Two parallel arm links, 1,900 mm between their shoulder and elbow pins, need one cross member so that they resist sideways force as a pair. Counted from the shoulder pin, the links carry flat plates near the elbow, 144 mm deep up to 1,835 mm, whose inner faces are 191.8 mm apart; the shoulder's bracket and a hydraulic cylinder 165 mm thick swing between the links, the cylinder's guard reaching about 1,700 mm from the shoulder pin at full stroke. Slewing puts up to 5 kN sideways on the pair at the elbow, in salt air, and we build 12 arms a year.

The tie belongs near the elbow, because bracket and cylinder swing between the links nearer the shoulder. I put the tie at 1,790 mm, where the flat plates give it a broad seat and its near side, at 1,752 mm, clears the cylinder's guard by about 50 mm. If it alone keeps the pair square, each of its ends bends with 5 kN x 1.9 m / 2 = 4.75 kN·m. Square tube of 76.2 mm with a 4.76 mm wall and rounded corners has a section modulus of 28,400 mm³, so the stress is about 167 MPa, which S355 takes.

The tube is sawn to 191.8 mm and welded all round to both plates, well inside their 144 mm depth. A 6 mm hole at mid-length vents it during welding. It stays open, so turn it to the lowest face as the arm hangs, where it drains, and spray wax in through it after painting, against the salt air. A solid bar of the same outline would weigh over four times as much for two and a half times the strength.

CAD program (CadQuery, mm):

```python
"""Front tie. The origin is its own middle, 1,790 mm from the shoulder pin; z runs along the tube, from plate to plate."""

import cadquery as cq

T5 = 4.76
T13 = 12.7
VENT = 6
EYE_L = 50.8
BOSS_L = 84
BUSH_FLANGE = 6
ARM_OUT = 246  # outer faces of shoulder and elbow
BOSS_OUT = ARM_OUT - EYE_L - 0.5 - BUSH_FLANGE
LINK_Y = BOSS_OUT - BOSS_L / 2
UPPER_TUBE = (177.8, 76.2)
TUBE_IN = LINK_Y - UPPER_TUBE[1] / 2
TIE = 76.2

width = TIE
height = TIE
wall = T5
length = 2 * (TUBE_IN - T13)
vents = (0,)

bore = (
    cq.Workplane("XY")
    .box(width - 2 * wall, height - 2 * wall, length)
    .edges("|Z")
    .fillet(wall)
)
vent_holes = (
    cq.Workplane("YZ", origin=(-width / 2, 0, 0))
    .pushPoints([(0, z) for z in vents])
    .circle(VENT / 2)
    .extrude(wall)
)

result = (
    cq.Workplane("XY")
    .box(width, height, length)
    .edges("|Z")
    .fillet(2 * wall)
    .cut(bore)
    .cut(vent_holes)
)
```
